A spinning disc breaks pesticide into droplets under a drone's arm. It takes 1.2 L/min at 14,000 rpm and 2.5 L/min at 6,500 rpm. Its motor is rated 0.075 N m, drag included. 1,200 a year.

Heights from the disc's seat on its hub flange, up positive:
- Hub: knurled steel, 8 mm across, pressed in from below and 9 mm long; its flange below is 11 mm across. Under it come a nut of 8 mm across flats and the shaft's end, down to −9. They should be sheltered.
- Liquid falls from a 3 mm hole at radius 12.5, height 18.
- A fixed guard ends in teeth at height 3.5, between radii 42.8 and 45. Droplets must leave below it.
- It must run true and resist farm chemicals.

The motor's torque sets the size. Spinning up 0.020 kg/s at 1,466 rad/s takes 0.062 N m at a radius of 46 mm. At 50 mm it would be 0.073 before any drag, so I stop at 46. The lip still passes below the guard's teeth, with 1.5 mm between.

Acetal stands the liquid and moulds accurately. At 14,000 rpm the rim runs at 67 m/s, and 1,410 × 67² is only 6.3 MPa.

The disc is a dish of nearly even wall, about 2 mm. Liquid falls into a ring-shaped well, and twelve radial vanes drive it round as it climbs to the lip. The middle rises again, which leaves a recess below, 19 mm wide and 10 deep, for nut and shaft end. Four small ribs stand underneath.

The hub's seat is reamed to 7.94 mm after moulding, for a true running press fit.

The model, in FreeCAD:

```python
"""Spray disc. The liquid falls into its well, and climbs along the vanes to the lip.

z = -233 is the disc's seat on its hub flange, the brief's height 0; up is positive in both.
"""

import math

import FreeCAD as App
import Part
from FreeCAD import Vector

DISC_R, DISC_Z, DISC_SEAT_Z, DISC_VANES, DISC_RIBS = 46, -233, -224, 12, 4
DISC_UNDER = [(DISC_R, DISC_Z), (38, -234, 1.2), (34, -240, 3), (24, -240.5, 1), (22, -243, 2), (10, -243, 2), (9.5, DISC_Z, 1)]
DISC_OVER = [(DISC_R, -231), (36.7, -232, 3), (32.8, -237.9, 1), (22.9, -238.4, 2.5), (20.9, -240.8, 1), (12.1, -240.8, 1), (11.6, -230.8, 3), (6.4, -230.8, 0.8), (6.2, DISC_SEAT_Z)]
DISC_HUB_D = 8
DISC_HUB_GRIP = 0.06


def outline(corners):
    """A closed outline; a third number rounds that corner."""
    points = [Vector(c[0], 0, c[1]) for c in corners]
    edges, ends = [], []
    for i, c in enumerate(corners):
        p = points[i]
        start = end = p
        if len(c) > 2:
            u = (points[i - 1] - p).normalize()
            v = (points[(i + 1) % len(points)] - p).normalize()
            half = u.getAngle(v) / 2
            start = p + u * (c[2] / math.tan(half))
            end = p + v * (c[2] / math.tan(half))
            middle = p + (u + v).normalize() * (c[2] / math.sin(half) - c[2])
            edges.append(Part.Arc(start, middle, end).toShape())
        ends.append((start, end))
    for i in range(len(ends)):
        edges.append(Part.LineSegment(ends[i - 1][1], ends[i][0]).toShape())
    return Part.Face(Part.Wire(Part.sortEdges(edges)[0]))


def rectangle(x, length, width, z):
    """A rectangle centred on (x, 0), at height z."""
    a, b = length / 2, width / 2
    return Part.makePolygon([
        Vector(x - a, -b, z), Vector(x + a, -b, z), Vector(x + a, b, z), Vector(x - a, b, z), Vector(x - a, -b, z),
    ])


def slot(x, length, width, z):
    """A slot with round ends, centred on (x, 0), at height z."""
    r = width / 2
    a = length / 2 - r
    return Part.Wire([
        Part.LineSegment(Vector(x - a, -r, z), Vector(x + a, -r, z)).toShape(),
        Part.Arc(Vector(x + a, -r, z), Vector(x + a + r, 0, z), Vector(x + a, r, z)).toShape(),
        Part.LineSegment(Vector(x + a, r, z), Vector(x - a, r, z)).toShape(),
        Part.Arc(Vector(x - a, r, z), Vector(x - a - r, 0, z), Vector(x - a, -r, z)).toShape(),
    ])


axis = Vector(0, 0, 1)
bore = (DISC_HUB_D - DISC_HUB_GRIP) / 2
disc = outline(DISC_UNDER + [(bore, DISC_Z), (bore, DISC_SEAT_Z)] + DISC_OVER[::-1]).revolve(Vector(0, 0, 0), axis, 360)

vane_z = DISC_OVER[2][1] - 1
draft = 2 * 4.5 * math.tan(math.radians(2))
vane = Part.makeLoft([
    rectangle(28.5, 12, 1.3, vane_z),
    rectangle(28.5, 12 - draft, 1.3 - draft, vane_z + 4.5),
], True, True)
vanes = [vane.rotated(Vector(0, 0, 0), axis, i * 360 / DISC_VANES) for i in range(DISC_VANES)]

rib_z = DISC_UNDER[2][1] + 0.5
draft = 2 * 3 * math.tan(math.radians(4))
rib = Part.makeLoft([
    slot(27, 11, 1.6, rib_z),
    slot(27, 11 - draft, 1.6 - draft, rib_z - 3),
], True, True)
ribs = [rib.rotated(Vector(0, 0, 0), axis, 180 / DISC_VANES + i * 360 / DISC_RIBS) for i in range(DISC_RIBS)]

result = disc.multiFuse(vanes + ribs).removeSplitter()
Part.show(result)
```
